Under the foam roof of an aircraft's hatch, a latch bolt slides in an open-topped ABS case, and this lid is the bolt's roof. The case has a flange 16.4 mm wide and 40 long, to which the lid is joined below, as it is to the foam above. Measured forward from the flange's rear edge, the bolt is 8.4 mm wide and carries an upright stem, 3 mm wide, from 3 to 11 mm; it moves 5 mm forward. A finger pushes the stem's tab with up to 6.4 N as much as 20 mm above the lid's underside, which tips the 25 mm long bolt up against the lid. Needed: 3,000 a year.

Foam would wear and dent under a sliding bolt, so the lid puts a hard, smooth face between them. The tipping force is small: 6.4 N × 20 mm / 25 mm = 5 N at the bolt's end.

A flat sheet is enough. ABS of 1 mm is cut on a steel-rule die and glues to the ABS case. The lid takes the flange's whole outline, 16.4 × 40 mm, for the largest glued area on both faces.

Its slot is 3.6 mm wide, 0.3 mm clear of the stem each side, which leaves 2.4 mm of the bolt bearing on the lid along each flank. It reaches 16.5 mm forward: 11 to the stem's front, 5 of travel and 0.5 to spare. At the rear it runs out through the edge.

CAD program (CadQuery, mm):

```python
"""Latch lid. The bolt's roof, between the case and the hatch's foam.

The origin lies on the lid's underside at the middle of the stem, with the bolt shut: 7 mm ahead of the flange's rear edge. +Y is forward.
"""

import cadquery as cq

LATCH_TRAVEL, LATCH_WALL, LATCH_FLANGE, LATCH_LID = 5, 1.2, 2.8, 1
BOLT, BOLT_REAR = (8.4, 25, 4.8), -7  # width, length, height; its rear end, behind the tab's middle
STEM = (3, 8)
SPRING_FITTED = 15
BOLT_FRONT = BOLT_REAR + BOLT[1]


def latch_flange():
    """The outline that case and lid share."""
    front = BOLT_FRONT + SPRING_FITTED
    return (
        cq.Sketch()
        .rect(BOLT[0] + 2 * (LATCH_WALL + LATCH_FLANGE), front - BOLT_REAR)
        .vertices()
        .fillet(0.6)
        .moved(cq.Location((0, (front + BOLT_REAR) / 2, 0)))
    )


slot = (
    cq.Workplane("XY", origin=(0, BOLT_REAR, 0))
    .rect(STEM[0] + 0.6, STEM[1] + 2 * (LATCH_TRAVEL + 0.5 - BOLT_REAR))
    .extrude(LATCH_LID)
    .edges("|Z")
    .fillet(0.6)
)
lid = cq.Workplane("XY").placeSketch(latch_flange()).extrude(LATCH_LID).cut(slot)

result = lid
```
